This piece closes the top of an air clamp's frame and holds down its cylinder. Measure from the centre of its top face.

- Side plates bear at y = ±71, their upper edges 1.5 mm below the datum. Each has two M12 screws at x = ±26 and a socket for an 8 mm dowel at x = 0, all 12.5 mm down.
- The barrel's end lies 22 mm down. Between barrel and plate sits a cover flange, 108 mm across and 2 mm thick, which must be centred.
- Four M12 tie bolts at (±56, ±57), heads 18 mm wide and 12 mm high, each tightened to about 15 kN. The air adds 3.9 kN in all.
- Customer tooling on top: M10 at (±39, ±50), 10 mm dowels at (±37, 0). Nothing may stand proud.
- Swinging arms come to 71.5 mm from the centre in x, with the jaws shut. If a shut jaw is pushed further in by hand, its arm meets this plate and must stop there.
- From x = ±71.5 outward, sheet covers stand 1.4 mm above the datum. Between y = ±50 they reach in over this plate to x = ±68, and stand 7.5 mm or more above the datum.
- 300 needed yearly.

Every interface is a hole or a flat face, so I mill a 142 mm square of 6061, 22 mm thick, and anodise it. Its edges at x = ±71 are 0.5 mm clear of the arms, and stop an arm whose shut jaw is pushed further in by hand.

The tie bolt heads go into counterbores 12.5 mm deep, which puts them 0.5 mm under the surface. That leaves 9.5 mm of plate below. Under a head the pressure is 15,000 N on 122 mm², about 120 MPa, which 6061-T6 bears.

The cover flange sits in a 108 mm recess 2 mm deep. Milling leaves flange and plate a few hundredths out of level, so the barrel lands on one or the other. Either bears the 60 kN of the four ties: on 1,050 mm² of flange that is 57 MPa, on the 1,620 mm² of plate round it, which the barrel's wall, port bosses and switch tracks cover, 37 MPa.

M12 threads run 22.5 mm into the edges, beside the M10 threads from above. The 8 mm dowels are pressed into this plate and enter the side plates. As the top face stands 1.5 mm above the side plates, customer tooling up to 135 mm wide in x rests on one machined face, between the covers. Anything wider must be relieved over the covers.

The model, in CadQuery:

```python
"""Top plate. Its top is z = 0."""

import cadquery as cq

PITCH = {3: 0.5, 5: 0.8, 6: 1, 8: 1.25, 10: 1.5, 12: 1.75, 14: 2}  # ISO 261 coarse threads
CLEAR = {5: 5.5, 6: 6.6, 8: 9, 10: 11, 12: 13}  # ISO 273 clearance holes
lead = 0.5  # chamfer on mouths and edges


def pair(x, y):
    return [(-x, y), (x, y)]


def four(x, y):
    return pair(x, -y) + pair(x, y)[::-1]


inner_y = 71
frame_thread = 22.5
top_screws = pair(26, 323)
peg_seat = 7.98
peg_hole = 14
top_pegs = [(0, top_screws[0][1])]
top_z, top_t = 335.5, 22
ties = four(56, 57)
tie_sink = (20, 12.5)
top_taps, top_thread, top_pins, top_pin = four(39, 50), 12, pair(37, 0), (10, 12)
flange_d = 108
head_flange = 2


def hole(body, spots, d, depth, on, mouth=lead):
    """Holes with a chamfered mouth, sunk from a plane."""
    return body.copyWorkplane(on).pushPoints(spots).cskHole(d, d + 2 * mouth, 90, depth)


def tapped(body, spots, d, depth, on):
    """Blind threads; the core hole goes three pitches further."""
    body = hole(body, spots, d, depth, on)
    return body.copyWorkplane(on).pushPoints(spots).hole(d - PITCH[d], depth + 3 * PITCH[d])


def flanks():
    """Both faces of a cross member that meet the side plates."""
    return [
        cq.Workplane(cq.Plane(origin=(0, s * inner_y, 0), xDir=(-s, 0, 0), normal=(0, s, 0)))
        for s in (-1, 1)
    ]


top = cq.Workplane("XY")

plate = (
    cq.Workplane("XY")
    .rect(2 * inner_y, 2 * inner_y)
    .extrude(-top_t)
    .faces(">Z")
    .edges()
    .chamfer(lead)
)

# seat of the head cover
plate = (
    plate.copyWorkplane(cq.Workplane("XY", origin=(0, 0, -top_t)))
    .circle(flange_d / 2)
    .cutBlind(head_flange)
    .faces("<Z")
    .edges("%CIRCLE")
    .chamfer(lead)
)

plate = plate.copyWorkplane(top).pushPoints(ties).cboreHole(CLEAR[12], *tie_sink)
plate = tapped(plate, top_taps, 10, top_thread, top)
plate = hole(plate, top_pins, *top_pin, top)

for flank in flanks():
    plate = tapped(plate, [(x, z - top_z) for x, z in top_screws], 12, frame_thread, flank)
    plate = hole(plate, [(x, z - top_z) for x, z in top_pegs], peg_seat, peg_hole, flank)

result = plate
```
